Two nested springs close a pneumatic valve. Its cover is screwed down on them through 27 mm of M75 × 2 thread, and this part goes between cover and springs so that the turning cover does not drag on their epoxy coating. Heights are measured down from the cover's bearing rings.

- **Cover:** two rings, 1.5 mm wide, with mean diameters of 49.5 and 34 mm, joined by radial ribs. A central hub, 25 mm across, reaches down to 4 mm.
- **Springs:** outer one 55 mm outside, 5.5 mm wire; inner one 38 mm outside, 4 mm wire. Both stand on a seat at 49 mm and must be 46.5 mm long when fitted. Keep them concentric and apart.
- **Load:** 1,050 N for years with the valve shut, 1,350 N when open, of which the outer spring gives 860 N; 100,000 cycles.
- **Room:** a 65.5 mm bore surrounds it.
- **Surroundings:** clean, dry air up to 60 °C; grease is allowed.
- **Quantity:** 6,000 a year.

The cover makes about 13 turns, most of them against the springs, so the plate has to stand still on the springs and offer the cover a plain, greased back to slide on. The load never goes away, and at 60 °C an unfilled plastic would creep more; I mould the plate in PPS with 40 percent glass.

The heights leave 49 − 46.5 = 2.5 mm for its thickness. That is enough because each spring's coil lies straight under a ring of the cover, which squeezes the plate and hardly bends it. Under the outer ring the pressure is 860 / (π × 49.5 × 1.5) = 3.7 MPa.

At 58 mm across, the plate covers the outer spring with 1.5 mm to spare all round and stays clear of the surrounding bore. Its 25.6 mm hole centres it on the hub.

One ring underneath, 39.6 to 43.2 mm across, fits between the springs and centres both. It is 3 mm tall, so it reaches past the middle of either wire and the end coils cannot slip under it.

CAD program (FreeCAD, mm):

```python
"""Spring plate. Stands still on the springs while the cover is screwed down on its greased back; z = 0 is the underside, which the springs press, 2.5 mm below the cover's bearing rings; Z points up to the cover."""

from math import radians, tan

import FreeCAD as App
import Part
from FreeCAD import Vector

DRAFT = 1
RIB_T = 1.8
COVER_HUB_D = 25
CENTRING_R, CENTRING_H = 20.7, 3  # the ring between the springs
PLATE_D, PLATE_T = 58, 2.5


def lean(height, angle=DRAFT):
    return height * tan(radians(angle))


def outline(*points):
    """A closed figure in the XZ plane."""
    corners = [Vector(x, 0, z) for x, z in points]
    return Part.Face(Part.makePolygon(corners + corners[:1]))


def ring_rib(z, r, height):
    tip = RIB_T / 2 - lean(abs(height))
    profile = outline((r - RIB_T / 2, z), (r + RIB_T / 2, z), (r + tip, z + height), (r - tip, z + height))
    return profile.revolve(Vector(0, 0, 0), Vector(0, 0, 1), 360)


plate = Part.makeCylinder(PLATE_D / 2, PLATE_T)
plate = plate.cut(Part.makeCylinder(COVER_HUB_D / 2 + 0.3, PLATE_T + 2, Vector(0, 0, -1)))
plate = plate.fuse(ring_rib(0, CENTRING_R, -CENTRING_H)).removeSplitter()

result = plate
Part.show(result)
```
